A printer's filament spool hangs on an upright post of 6 mm board that stands on the lid. The post is stiff in its own plane but would tip sideways, and this part has to steady it. Take the origin where this part's middle plane crosses the post's, on the lid's upper face. The post reaches from 21 mm behind this point to 47 mm in front of it at the lid, and its arm is 135 mm up. Both the post and the 6 mm lid may be cut to suit. If the filament snags, it can pull straight down with up to 40 N, as far as 63 mm to one side of the post. The air is that of a normal room. The assembly should go together without glue, and 2,000 are needed a year.

The snagged filament sets the width. A foot 150 mm wide reaches 75 mm to each side, so a downward pull at 63 mm lands inside it and doesn't lift the other end.

A plate square to the post does this job, laser cut from 6 mm melamine-faced MDF like its neighbours. It is 76 mm high and tapers from the foot to 24 mm at the top, where only the post has to be held.

A slot 6.3 mm wide runs from half height to the top edge. With a matching slot in the lower half of the post, the two boards cross and hold each other upright without glue. Two tabs, 54 to 68 mm out on each side, go through the lid against sliding. At ±42 mm, slots with captive nuts take #6 screws from under the lid.

CAD program (CadQuery, mm):

```python
"""Spool brace. x runs along the foot and y is the height over the lid; the brief's origin lies at z = 3, in the middle of the board."""

import cadquery as cq

BOARD = 6
PLAY = 0.3  # of tabs in slots
HOLE6 = 3.8
NUT6_AF = 7.9
NUT6_H = 4.4
NUT_AT, NUT_SLOT = 11, 21  # a captive nut's seat and its slot's end, from the board's edge
BRACE_W = 150
BRACE_H = 76
BRACE_SCREW = 42
BRACE_TAB = (54, 68)


def span(x, y):
    """A block of the board's thickness between two x and two y."""
    return (
        cq.Workplane("XY")
        .center(sum(x) / 2, sum(y) / 2)
        .rect(abs(x[1] - x[0]), abs(y[1] - y[0]))
        .extrude(BOARD)
    )


def slot(x, y):
    """The slot for a tab that spans these x and y."""
    return span((min(x) - PLAY / 2, max(x) + PLAY / 2), (min(y) - PLAY / 2, max(y) + PLAY / 2))


def across(middle, thickness=BOARD):
    return middle - thickness / 2, middle + thickness / 2


def nut_slot(x, seat=NUT_AT, depth=NUT_SLOT, hole=HOLE6, nut=(NUT6_AF, NUT6_H)):
    """A screw's slot that runs up from the foot at this x, crossed by the slot of its captive nut."""
    screw = span(across(x, hole), (-1, depth))
    return screw.union(span(across(x, nut[0] + PLAY), (seat, seat + nut[1] + PLAY)))


brace = (
    cq.Workplane("XY")
    .polyline([
        (-BRACE_W / 2, 0),
        (BRACE_W / 2, 0),
        (BRACE_W / 2, 10),
        (12, BRACE_H),
        (-12, BRACE_H),
        (-BRACE_W / 2, 10),
    ])
    .close()
    .extrude(BOARD)
    .edges("|Z")
    .filter(lambda e: abs(e.Center().y - 10) < 0.01)
    .fillet(10)
    .cut(slot(across(0), (BRACE_H / 2, BRACE_H)))
)
for s in (-1, 1):
    brace = brace.union(span([s * x for x in BRACE_TAB], (-BOARD, 0)))
    brace = brace.cut(nut_slot(s * BRACE_SCREW))

result = brace
```
